A hanging workpiece is located between two facing tips on a turntable; this is one of them, and it wears, so users replace it with a hex key. Measure x outward from the turning axis, y across, and height from the top of the post that carries it. The workpiece is 18.5 mm wide, centred on the axis, and needs about 0.15 mm free on each side. Its collar, 28 mm across, rests on the tip with half of up to 0.5 kg. The post's top runs from x = 10.4 to 19.5 and from y = 1.5 upward; its front face, at x = 10.4, spans y = 1.5 to 6.4. On top are a tenon 4.35 mm wide and 1.2 mm high along y = 4.8, rounded about x = 14.7, and an M2.5 thread at (15.8, 4.8). A handler may push any edge with 20 N. 400 a year.

The workpiece is centred on the axis but the post's top lies to one side, so the tip needs a thin plate that reaches across. This paddle is 10 mm wide, 10.3 mm high and 1 mm thick. It lies against the post's front face, which puts its own face at x = 9.4 and leaves 0.15 mm to the workpiece.

Its free edge overhangs the 1.6 mm root fillet by 4.9 mm. If only the 5.8 mm above the seat carried the 20 N, the stress would be 20 × 4.9 × 6 / 5.8 = 101 MPa. Hardened stainless 420 takes that easily and resists wear.

The block behind is 5.8 mm high. A slot 4.4 mm wide and 1.4 mm deep fits over the tenon, so one screw is enough. The screw's head sinks 2.7 mm and leaves the top clear for the collar. The tip is milled in two set-ups, hardened and polished.

CAD program (OpenSCAD, mm):

```openscad
// Finger tip. Seats on z = 0, with its groove over the post's tenon and its paddle against the post's nose.

$fn = 96;

CLEAR = 2.9;  // M2.5
POST_NOSE = 10.4;
POST_W = 31;
PILLAR_X = 19.5;
PILLAR_Y = 1.5;
TIP_H = 5.8;
TIP_Y = 8.1;
TIP_BEVEL = 1;
TIP_R_IN = 1.6;
PADDLE_T = 1;
PADDLE_W = 10;
PADDLE_H = 10.3;
TIP_SCREW = [15.8, 4.8];
TIP_SINK_D = 5;
TIP_SINK = 2.7;
TENON_X = 14.5;
TENON_W = 4.4;
TENON_H = 1.2;
TENON_ROOM = 0.2;
eps = 0.01;

// A stepped hole of [diameter, depth] down from the origin.
module hole(steps) {
    for (s = steps)
        translate([0, 0, -s[1]])
            cylinder(d = s[0], h = s[1] + eps);
}

// Round about x = nose, and straight from there through the pillar's back.
module tenon_plan(nose, width) {
    translate([nose, TIP_SCREW[1]]) {
        circle(d = width);
        translate([0, -width / 2])
            square([PILLAR_X - nose + eps, width]);
    }
}

// The finger tip from above: its block, and the paddle on the side toward the axis.
module tip_corners() {
    y = PADDLE_W / 2;
    face = POST_NOSE - PADDLE_T;
    polygon([
        [PILLAR_X, PILLAR_Y], [PILLAR_X, TIP_Y],
        [POST_NOSE + TIP_Y - y, TIP_Y], [POST_NOSE, y],
        [face, y], [face, -y],
        [POST_NOSE, -y], [POST_NOSE, PILLAR_Y]
    ]);
}

// Only the inner corners, where the paddle meets the block, are rounded.
module tip_plan() {
    offset(r = -TIP_R_IN)
        offset(delta = TIP_R_IN)
            tip_corners();
}

// Bevel along the top edge of the block's back.
module bevel() {
    translate([PILLAR_X, TIP_Y + eps, TIP_H])
        rotate([90, 0, 0])
            linear_extrude(TIP_Y - PILLAR_Y + 2 * eps)
                polygon([
                    [-TIP_BEVEL - eps, eps],
                    [eps, -TIP_BEVEL - eps],
                    [eps, eps]
                ]);
}

module tip() {
    difference() {
        translate([0, 0, TIP_H - PADDLE_H])
            linear_extrude(PADDLE_H)
                tip_plan();

        // Only the paddle reaches below z = 0.
        translate([POST_NOSE, -POST_W / 2, -PADDLE_H])
            cube([PILLAR_X, POST_W, PADDLE_H]);

        bevel();

        translate([0, 0, -eps])
            linear_extrude(TENON_H + TENON_ROOM + eps)
                tenon_plan(TENON_X, TENON_W);

        translate([TIP_SCREW[0], TIP_SCREW[1], TIP_H])
            hole([[TIP_SINK_D, TIP_SINK], [CLEAR, TIP_H]]);
    }
}

tip();
```
